- Locks a swivel arm by entering one of eight notches in a hardened plate; 200 a year.
- Datum: swivel axis, radii outward along the bolt.
- Notch: 5.8 mm wide at 23 mm radius, opening 6° a side; root at 21.5 mm, rim at 27.8 mm. The plate reaches from 1 mm on one side of the bolt's axis to 5 mm on the other.
- Bronze bush in the arm: 7 mm reamed bore from 29 to 53 mm.
- A 5 mm rod with an M3 stud, 7 mm long, pushes and draws it by 7.4 mm. The rod's length can be chosen to suit.
- A spring pushes it in with 18 N.
- Load: 32.4 N m on the arm, either way. It must not work its way out, and swing play 324 mm from the axis may be 1 mm at most.
- Dry, behind seals.

The torque puts 32.4 / 0.0254 = 1,280 N on the wedge, 3.6 mm beyond the bush. A 6.96 mm round then bends with 140 MPa. The flanks bear on only about 10 mm², so the bolt is 420 stainless, hardened through.

It is cut from drawn bar and tapped. Its two flanks are milled, and it is ground centreless after hardening, which gives the 0.04 mm fit in the bush.

The flanks match the notch's 6°. The tip stops at 23 mm radius, 1.5 mm off the root, so the wedge seats without play. Tan 6° is 0.105, less than dry steel's friction, so load does not push it out.

At 22 mm long, it keeps 16 mm in the bush when seated. The lean there adds up to about 0.7 mm at 324 mm. Drawn, the tip stands at 30.4 mm, 2.6 mm clear of the rim. The M3 hole is blind, which leaves the loaded end solid.

The part in CadQuery (millimetres):

```python
"""Latch bolt. z = 0 is the tapped end, at 45 mm radius when seated, and z runs inward to the tip."""

import math
import cadquery as cq

EDGE = 0.5  # lead-in chamfers
BOLT_D, BOLT_PLAY, BOLT_TIP_X, BOLT_LENGTH, BOLT_TIP_W, BOLT_WEDGE = 7, 0.04, -23, 22, 5.8, 6
BOLT_STUD = 7
STUD_D = 3
BOLT_X = BOLT_TIP_X - BOLT_LENGTH
PITCH = 0.5  # ISO metric coarse


def wedge(r):
    """Half the width of the bolt's wedge, and of a notch, at that radius."""
    return BOLT_TIP_W / 2 + (r + BOLT_TIP_X) * math.tan(math.radians(BOLT_WEDGE))


tap_depth = round(BOLT_STUD + 1.6 * PITCH, 1)
drill_depth = round(tap_depth + 1.7 * PITCH, 1)

flank = [(wedge(r), -r - BOLT_X) for r in (-BOLT_TIP_X - 1, -BOLT_X + 1)]
flanks = (
    cq.Workplane("YZ")
    .polyline(flank + [(-y, z) for y, z in reversed(flank)])
    .close()
    .extrude(BOLT_D, both=True)
)

bolt = (
    cq.Workplane("XY")
    .circle((BOLT_D - BOLT_PLAY) / 2)
    .extrude(BOLT_LENGTH)
    .faces("<Z")
    .chamfer(0.3)
    .faces(">Z")
    .chamfer(EDGE)
    .intersect(flanks)
    .faces("<Z")
    .workplane(origin=(0, 0, 0))
    .cboreHole(STUD_D - PITCH, STUD_D, tap_depth, drill_depth)
)

result = bolt
```
